Four lift-out vial racks stand round a turning turret in an autosampler; design the floor that carries them, 3,000 a year, so that 0.2 litre spilled among the racks stays off the electronics below. Heights are from the deck beneath, radii and x from the turret's axis, in mm: a 5.8 pin stands 5 high at x = −152, a 9 × 6.2 slot lies at x = 125, the deck is open from x = −120 to 94 and 73 to each side, and each rack stands at height 8.5 between radii 68 and 157, with two toes (5 wide, 40 off its centreline, heights 10.3 to 11.9) and a sprung hook reaching radius 163.7 at height 6.5. The turret runs on a 40 × 60 thrust bearing at height 26.5, under a 30 mm circlip at 50.5; NEMA 14 motors hang from height 23.5 on the axis and −6.5 at x = −43.2, the second geared to the turret.

The spill shapes the floor. A ring trough between radii 82 and 142 mm lies 5.5 mm below the racks' ledges and holds π × (142² − 82²) × 5.5 = 232 cm³, enough even with its drain blocked. The dam round the turret is 11 mm high and the outer rim 10 mm, so a slow overflow stays outside the dam. It does not reach the rim first: above height 8.5 it drops through the 8 mm screwdriver hole in the outer ledge, at radius 152, onto the deck under the base.

The base is injection moulded in PBT-GF30, which creeps little under the circlip's steady pull. One moulding, mostly of 3 mm wall, forms trough, spindle and catches.

Each rack's toes go under lips 0.3 mm above them. Its hook catches 1.3 mm under the rim, on a face undercut by 15° so that an upward pull draws it in.

The spindle is hollow, to let the central motor's drive through, and has a 28.6 mm groove for the circlip. The other motor can shift 0.2 mm each way to set the gear mesh. A pocket takes the pin, and a 5.9 mm peg in the slot stops the base turning.

CAD program (CadQuery, mm):

```python
"""Base."""

from math import cos, radians, sin, sqrt, tan
import cadquery as cq

DRAFT = 0.6
WALL = 3
PILOT = 2.3
DEEP_PILOT = 2.1
CLEAR = 3.4
DECK_Z, DECK_T = 62.5, 3
PIN_AT, PEG_AT = (-152, 0), (125, 0)  # they locate the tray
BASE_R, RIM_H, LEDGE_H = 166, 10, 8.5
SLOT_R0, SLOT_R1, SLOT_W = 159, 162.4, 16
HOOK_R, HOOK_RISE = 163.7, 0.35  # the tab's hook and its catch are undercut by 15 degrees
PEDESTAL_R, PEDESTAL_H, SPINDLE_H, CIRCLIP_H = 32.3, 26.5, 55, 50.5
DAM_R, DAM_H = 66, 11  # higher than the rim, it keeps spills from the motors
GUIDE_R, GUIDE_Z, GUIDE_TOP, GUIDE_Y, GUIDE_W = 68, 12.2, 13.8, 40, 6  # lips over the quadrants' toes
DIVIDERS = (76, 149)  # radii of the pegs between the quadrants
DRAIN_AT = (-102, 0)
CABLE_AT = (9, -42)
CABLE_DROP = 22
TUB_SCREWS = [(x, y) for x in (-32, 32) for y in (-65, 65)]
MAIN_BOARD_X, MAIN_BOARD_DROP = 59, 5
MAIN_BOARD_HOLES = [(-16, -33), (-16, 33), (23, -20), (23, 20)]
VANE_R = 57
STOP_ANGLE = 140
SENSOR_ANGLE = 134.5
ROWS = [-36, -18, 0, 18, 36]
TAB_W = 15
ARM_ANGLE = 76
TURRET_Z = 94
RING_TOP = -14
LOOP_Z = 87
LOOP_R0 = 36
LOOP_ENDS = (-28, 162)
SHELF_R = 39.6
MOTOR_PITCH = 26
MODULE, PINION_TEETH, RING_TEETH = 0.8, 18, 126
PINION_R = MODULE * PINION_TEETH / 2
THETA_MOTOR_X, THETA_MOTOR_DROP = PINION_R - MODULE * RING_TEETH / 2, 6.5
THETA_SCREW_Z, MESH_SET = 2, 0.2  # the theta motor shifts so far each way to set the mesh
SADDLES = (-152, 40)


def polar(r, angle):
    return r * cos(radians(angle)), r * sin(radians(angle))


def pad(x0, x1, y0, y1, z0, z1, angle=DRAFT):
    """Extrudes a rectangle from z0 to z1; its sides lean in by the draft angle."""
    center = ((x0 + x1) / 2, (y0 + y1) / 2, z0)
    return cq.Workplane("XY", origin=center).rect(x1 - x0, y1 - y0).extrude(z1 - z0, taper=angle)


def turned(points):
    """Revolves a profile of (radius, height) about Z."""
    return cq.Workplane("XZ").polyline(points).close().revolve(360, (0, 0), (0, 1))


def boss(points, d, z0, z1, angle=DRAFT):
    """Round bosses or cored holes at the points, d across at z1 and wider by their draft at z0."""
    root = d / 2 + abs(z1 - z0) * tan(radians(angle))
    solid = turned([(0, z0), (root, z0), (d / 2, z1), (0, z1)]).val()
    return cq.Workplane("XY").pushPoints(points).eachpoint(lambda loc: solid.moved(loc))


def across(points, width):
    """Extrudes a profile of (x, z) to both sides along Y."""
    return cq.Workplane("XZ").polyline(points).close().extrude(width / 2, both=True)


def around(tool, angles):
    """Copies of a tool, turned about Z to each of the angles."""
    shape = tool.val()
    return cq.Workplane("XY").newObject([shape.moved(cq.Location((0, 0, 0), (0, 0, 1), a)) for a in angles])


BASE_UPPER = [(11.1, PEDESTAL_H), (12.1, PEDESTAL_H), (12.4, SPINDLE_H), (14.9, SPINDLE_H), (15.2, PEDESTAL_H), (30.2, PEDESTAL_H),
              (30.25, PEDESTAL_H + 4.6), (PEDESTAL_R - 0.2, PEDESTAL_H + 4.6), (PEDESTAL_R + 0.1, WALL), (DAM_R - 1.8, WALL), (DAM_R - 1.6, DAM_H), (DAM_R - 0.1, DAM_H), (DAM_R, LEDGE_H),
              (80, LEDGE_H), (82, WALL), (142, WALL), (144, LEDGE_H), (157.1, LEDGE_H), (157.3, RIM_H), (BASE_R - 0.6, RIM_H), (BASE_R - 0.2, RIM_H - 0.4), (BASE_R, 0)]
BASE_LOWER = [(163.8, 0), (163.7, RIM_H - WALL), (158.8, RIM_H - WALL), (158.6, LEDGE_H - WALL), (146, LEDGE_H - WALL), (144, 0), (80, 0),
              (78, LEDGE_H - WALL), (DAM_R + 1.2, LEDGE_H - WALL), (DAM_R + 1, 0), (PEDESTAL_R - 2.6, 0), (PEDESTAL_R - 2.9, PEDESTAL_H - WALL), (11.1, PEDESTAL_H - WALL)]
QUARTERS = (0, 90, 180, 270)

guides = (
    turned([(DAM_R - 1.5, LEDGE_H), (GUIDE_R, LEDGE_H), (GUIDE_R - 0.1, RIM_H), (DAM_R - 0.2, RIM_H), (DAM_R - 0.2, GUIDE_Z),
            (GUIDE_R, GUIDE_Z), (GUIDE_R - 0.3, GUIDE_TOP), (DAM_R - 1.45, GUIDE_TOP)])
    .intersect(pad(0, 80, GUIDE_Y - GUIDE_W / 2, GUIDE_Y + GUIDE_W / 2, LEDGE_H, GUIDE_TOP))
)
guides = guides.union(guides.mirror("XZ"))

# leads two quadrants to their places
divider = (
    across([(-2.7, 0), (2.7, 0), (2.65, 1.5), (0.8, 5), (-0.8, 5), (-2.65, 1.5)], 4)
    .intersect(pad(-4, 4, -1.2, 1.2, 0, 5))
)

base = (
    turned(BASE_UPPER + BASE_LOWER)
    .cut(turned([(14.3, CIRCLIP_H - 0.1), (16.3, CIRCLIP_H - 0.1), (16.3, CIRCLIP_H + 1.5), (14.3, CIRCLIP_H + 1.5)]))  # DIN 471 30
    .union(pad(14, 16.2, -1.05, 1.05, PEDESTAL_H, 39))  # key for the cup washer
    .cut(around(pad(SLOT_R0, SLOT_R1, -SLOT_W / 2, SLOT_W / 2, RIM_H, RIM_H - WALL, 0), range(0, 360, 90 // len(ROWS))))
    .union(around(pad(163.5, 165.6, -7.8, 7.8, RIM_H - 1, RIM_H + 2.5), QUARTERS))  # catch for the tab, with its lead-in
    .cut(around(across([(161, RIM_H - WALL), (SLOT_R1, RIM_H - WALL), (164.9, RIM_H + 3), (161, RIM_H + 3)], SLOT_W), QUARTERS))
    .cut(around(pad(SLOT_R1, HOOK_R + 0.6, -SLOT_W / 2, SLOT_W / 2, 0, RIM_H - WALL), QUARTERS))  # room for the hook, and its undercut
    .union(around(across([(SLOT_R1, RIM_H - WALL), (SLOT_R1, RIM_H - WALL - HOOK_RISE), (HOOK_R, RIM_H - WALL)], TAB_W), QUARTERS))
    .union(around(guides, QUARTERS))
)
for r in DIVIDERS:
    base = base.union(around(divider.translate((0, r, LEDGE_H)), (45, 135, 225, 315)))

# fins that carry the flat cable's inner turn
base = base.union(around(pad(PEDESTAL_R - 1, SHELF_R - 1, -0.9, 0.9, WALL, TURRET_Z + RING_TOP - DECK_Z - 0.2), range(18, 324, 36)))

# countersunk holes for the motor; the screw heads' way in also grazes the spindle's foot
countersink = turned([(0, PEDESTAL_H - WALL), (CLEAR / 2, PEDESTAL_H - WALL), (CLEAR / 2, PEDESTAL_H - 3.4 + CLEAR / 2),
                      (3.4, PEDESTAL_H), (3.4, PEDESTAL_H + WALL), (0, PEDESTAL_H + WALL)]).val()
base = base.cut(
    cq.Workplane("XY").rarray(MOTOR_PITCH, MOTOR_PITCH, 2, 2).eachpoint(lambda loc: countersink.moved(loc))
)

# theta motor
theta_at = [(THETA_MOTOR_X, 0)]
screw_y = MOTOR_PITCH / sqrt(2)
theta_screws = [(THETA_MOTOR_X, screw_y), (THETA_MOTOR_X, -screw_y)]
ears = (
    cq.Workplane("XY")
    .pushPoints([(THETA_MOTOR_X, screw_y - 1.65), (THETA_MOTOR_X, 1.65 - screw_y)])
    .rect(1.4, 4.7)
    .offset2D(3)
    .extrude(-THETA_MOTOR_DROP, taper=DRAFT)
)
seat_d = 22.2
seat_top = seat_d - 2 * THETA_MOTOR_DROP * tan(radians(DRAFT))
seat = (
    cq.Workplane("XY", origin=(THETA_MOTOR_X, 0, -THETA_MOTOR_DROP))
    .slot2D(seat_d + 2 * MESH_SET, seat_d)
    .workplane(offset=THETA_MOTOR_DROP)
    .slot2D(seat_top + 2 * MESH_SET, seat_top)
    .loft(ruled=True)
)
base = (
    base.union(boss(theta_at, 26.5, 0, -THETA_MOTOR_DROP))
    .union(ears)
    .cut(boss(theta_screws, CLEAR, -THETA_MOTOR_DROP, WALL))
    .cut(boss(theta_screws, 6.4, WALL, THETA_SCREW_Z))
    .cut(seat)
    .cut(boss(theta_at, 18, 0, WALL, 0))
)

stop = (
    cq.Workplane("XY", origin=(0, 0, WALL))
    .polyline([polar(54.4, -1.9), polar(DAM_R - 1, -1.9), polar(DAM_R - 1, 1.9), polar(54.4, 1.9)])
    .close()
    .extrude(12 - WALL, taper=DRAFT)
)
sensor_screw = [polar(VANE_R + 9.5, SENSOR_ANGLE)]
main_board_screws = [(MAIN_BOARD_X + x, y) for x, y in MAIN_BOARD_HOLES]
cable_x, cable_y = CABLE_AT
cable_screws = [(cable_x - 9, cable_y), (cable_x + 9, cable_y)]

base = (
    base.union(around(stop, [STOP_ANGLE]))
    .union(boss(sensor_screw, 6, 0, LEDGE_H, 0))
    .cut(boss(sensor_screw, PILOT, 0, 7.5, 0))
    .union(boss([polar(VANE_R - 9.5, SENSOR_ANGLE)], 3, 0, -2.5))
    .cut(around(pad(VANE_R - 6.4, VANE_R + 6.4, -3.4, 3.4, 0, WALL, 0), [SENSOR_ANGLE]))
    # slot and rib for the flat cable
    .cut(pad(LOOP_R0 - 1.5, LOOP_R0 + 1.5, -7, 7, 0, WALL, 0))
    .union(around(pad(LOOP_R0, LOOP_R0 + 2.4, -3.5, 3.5, WALL, LOOP_Z + 6 - DECK_Z), [LOOP_ENDS[0]]))
    # a screwdriver's way, from below, to the screws that clamp the guide rods of the turret's arm
    .cut(boss([polar(SADDLES[0], ARM_ANGLE)], 8, 0, LEDGE_H, 0))
    .union(boss(TUB_SCREWS, 6.2, LEDGE_H - 1, 0))
    .cut(boss(TUB_SCREWS, PILOT, 0, 7.2, 0))
    .union(boss(main_board_screws, 6, 0, -MAIN_BOARD_DROP))
    .cut(boss(main_board_screws, PILOT, -MAIN_BOARD_DROP, 2, 0))
    .union(pad(cable_x - 9, cable_x + 9, cable_y - 1.2, cable_y + 1.2, 0, -CABLE_DROP))
    .union(boss(cable_screws, 6, 0, -CABLE_DROP))
    .cut(boss(cable_screws, DEEP_PILOT, -CABLE_DROP, -7))
    .union(boss([PIN_AT], 9.5, LEDGE_H - 1, 0))
    .cut(boss([PIN_AT], 6, 0, LEDGE_H - WALL))
    .union(boss([PEG_AT], 5.9, 0, -DECK_T))
    .cut(boss([PEG_AT], 2.5, -DECK_T, 0))
    .union(boss([DRAIN_AT], 19.5, 0, -7))
    .cut(boss([DRAIN_AT], 12, -7, WALL, 0))  # M12 x 1.5
    .cut(boss([DRAIN_AT], 16, -7, -5.85, 0))  # O-ring 12 x 1.5
)

result = base
```
